Two jaws close from front and back on the thumb rest of a syringe's plunger, so that a pump can pull it as well as push; design the front one, for 400 pumps a year. From the pusher's front face, its middle and the deck, the jaw slides across in a slot 17 mm high and 17.5 deep, centred at height 40, with a tee 22 mm high from 3 to 7 mm behind the face, and is moved by an M8 left-hand screw 11 mm behind the face, at height 40. Thumb rests 9.6 to 50 mm across, centred at heights from 33.5 to 54.6, lie against a 6 mm wide anvil 3 mm in front of the face; the jaw may reach 5 mm past the anvil, must stop against a knob 46 mm from the middle, takes half of a 196 N pull, and is wiped with ethanol.

Closing has to clamp the thumb rest endwise too, so the jaw's inner side is a wedge at 40°. As it moves in, it draws a rest less than 4 mm thick against the anvil, and a 1 mm lip ends the wedge. The lip reaches (4 - 3) × tan 40° = 0.8 mm behind a rest 3 mm thick, but not at all behind one of 4 mm, which only friction on its rim would hold. A pull of 98 N then pushes the jaw outward with 98 / tan 40° = 117 N before friction, which the M8 thread holds without a lock.

It is milled from 6061 and anodised. Tongue and tee are guided in the slot with 0.1 mm of play. The wedge starts 3.4 mm back from the lip, so the jaws can close right round the 6 mm anvil, and its inside corner has a 5.5 mm radius for the cutter.

The jaw is 18.5 mm wide. It meets the knob with its lip 27.5 mm from the middle, which opens the pair to 55 mm. The top, at 55.5 mm, reaches only 0.9 mm above the middle of the largest thumb rest, so that grip is to be tested. The lip's edge is serrated.

CAD program (FreeCAD, mm):

```python
"""Front jaw. x counts from 15 behind the pusher's front face, y from the jaw's own lip, with the jaw toward -y, and z from the deck."""

from math import radians, tan
import FreeCAD as App
import Part
from FreeCAD import Vector

Y = Vector(0, 1, 0)

PUSHER_L = 30
PUSHER_TOP = 55.5
FACE = PUSHER_L / 2
JAW_X, JAW_Z = 4, 40
SLOT_H, SLOT_FLOOR, TEE_H, TEE_BACK, TEE_FRONT, SLIDE_PLAY = 17, -2.5, 22, 8, 12, 0.1
JAW_W = 18.5
JAW_T = 8
JAW_LIP = 1
JAW_WEDGE = 40
ANVIL_NOSE = 3  # the anvil stands so far in front of the pusher's face, and the jaw reaches 5 past it
JAW_HEEL = (JAW_T - ANVIL_NOSE - JAW_LIP) * tan(radians(JAW_WEDGE))
JAW_BEVEL, SERRATION, SERRATIONS = 1, 0.4, [JAW_Z + 2 * k for k in range(-4, 8)]
JAW_SCREW_D = 8


def rounded(corners, height):
    """A prism through corners (u, v, radius)."""
    points = [Vector(u, v, 0) for u, v, r in corners]
    prism = Part.Face(Part.makePolygon(points + points[:1])).extrude(Vector(0, 0, height))
    for u, v, r in corners:
        if r:
            middle = Vector(u, v, height / 2)
            prism = prism.makeFillet(r, [e for e in prism.Edges if e.CenterOfMass.distanceToPoint(middle) < 0.001])
    return prism


def jaw_corners(side):
    """Plan of a jaw: its wedge draws the thumb flange against the push face."""
    back, out = SLOT_FLOOR + 0.5, FACE + JAW_T
    corners = [(back, JAW_HEEL, 0), (FACE + ANVIL_NOSE, JAW_HEEL, 5.5), (out - JAW_LIP, 0, 0), (out, 0, 0), (out, JAW_W, 0), (back, JAW_W, 0)]
    return [(x, side * y, r) for x, y, r in corners][::side]


def slab(x, z, length, height):
    """A box from the low corner (x, z), JAW_W to each side of y = 0."""
    return Part.makeBox(length, 2 * JAW_W, height, Vector(x, -JAW_W, z))


side = -1

play = SLIDE_PLAY / 2
slot_h, tee_h = SLOT_H - SLIDE_PLAY, TEE_H - 0.5
tongue = slab(SLOT_FLOOR, JAW_Z - slot_h / 2, FACE - SLOT_FLOOR + 1, slot_h)
tee = slab(TEE_BACK + play, JAW_Z - tee_h / 2, TEE_FRONT - TEE_BACK - SLIDE_PLAY, tee_h)
plate = slab(FACE + play, JAW_Z - tee_h / 2, JAW_T, PUSHER_TOP - JAW_Z + tee_h / 2)
jaw = tongue.multiFuse([tee, plate]).removeSplitter()
jaw = jaw.common(rounded(jaw_corners(side), PUSHER_TOP)).removeSplitter()

top_front = [
    e for e in jaw.Edges
    if abs(e.CenterOfMass.z - PUSHER_TOP) < 0.001 and abs(e.CenterOfMass.x - FACE - JAW_T) < 0.001
]
jaw = jaw.makeChamfer(JAW_BEVEL, top_front)

grooves = []
for z in SERRATIONS:
    points = [
        Vector(FACE, SERRATION, z),
        Vector(FACE, 0, z + SERRATION),
        Vector(FACE, -SERRATION, z),
        Vector(FACE, 0, z - SERRATION),
    ]
    grooves.append(Part.Face(Part.makePolygon(points + points[:1])).extrude(Vector(JAW_T, 0, 0)))
jaw = jaw.cut(grooves)

screw = Part.makeCylinder(JAW_SCREW_D / 2, JAW_W, Vector(JAW_X, 0, JAW_Z), Y * side)
jaw = jaw.cut(screw).removeSplitter()

result = jaw
Part.show(result)
```
